A 24 mm steel plate carries a router's vertical ram on four roller carriages. The carriages sit on two upright bars welded to the plate. The bars are 36 mm high, with 116 mm between their inner faces, and are milled to height after welding. Between them the bare plate can flex when the cutter pushes sideways: 370 N, about 1.8 m below the middle of the four carriages. Design a stiffener for that strip; two go on each plate, 120 a year. The lower one is centred 245 mm below the upper. A nut bracket begins 35 mm above the upper one's centre. Nothing may stand in the milling cutter's way when it faces the bars. The group is welded and painted.

Between the bars the plate is a weak strip: it has 24 mm of depth against 60 mm under the carriages. A solid block welded across the gap closes it. Sawn S235 flat bar is enough, with no holes and no machining.

The block is 116 mm long, so it touches both bars and is welded to them and to the plate. It is 35 mm high. With the plate that makes 59 mm of depth, and as stiffness grows with the cube, the strip gains (59/24)³, about fifteen times, where the block lies. The last millimetre is left off on purpose: the cutter that faces the bars passes over it.

Its width is 60 mm. The upper block then ends 5 mm below the nut bracket, which can still be fitted and removed, but only if no weld runs along that block's upper edge on the plate. A fillet that suits 24 mm plate has legs of 6 mm or more, and would hold the bracket off its seat. So the upper block is welded to the plate along its lower edge only, and to both bars; the bracket is 100 mm wide and leaves 8 mm beside each bar for the welds in the corners. A thin upright rib would stiffen as well, but has less edge to weld.

The part in build123d (millimetres):

```python
"""Saddle tie."""

from collections import namedtuple
from functools import cache
from build123d import *

Guide = namedtuple("Guide", "rail_w rail_h width height length across along screw")
Z_GUIDE = Guide(28, 28, 60, 45, 110, 40, 40, 8)  # size 30 on rollers
Z_RAIL_X = 88
SADDLE_TIE = (60, 35)


def rectangle(w, h, r=0, x=0, y=0):
    with BuildSketch() as sketch:
        with Locations((x, y)):
            RectangleRounded(w, h, r) if r else Rectangle(w, h)
    return sketch.sketch


@cache
def cut_plate(w, h, t, r=0):
    with BuildPart() as part:
        extrude(rectangle(w, h, r), t)
    return part.part


result = cut_plate(2 * Z_RAIL_X - Z_GUIDE.width, *SADDLE_TIE)
```
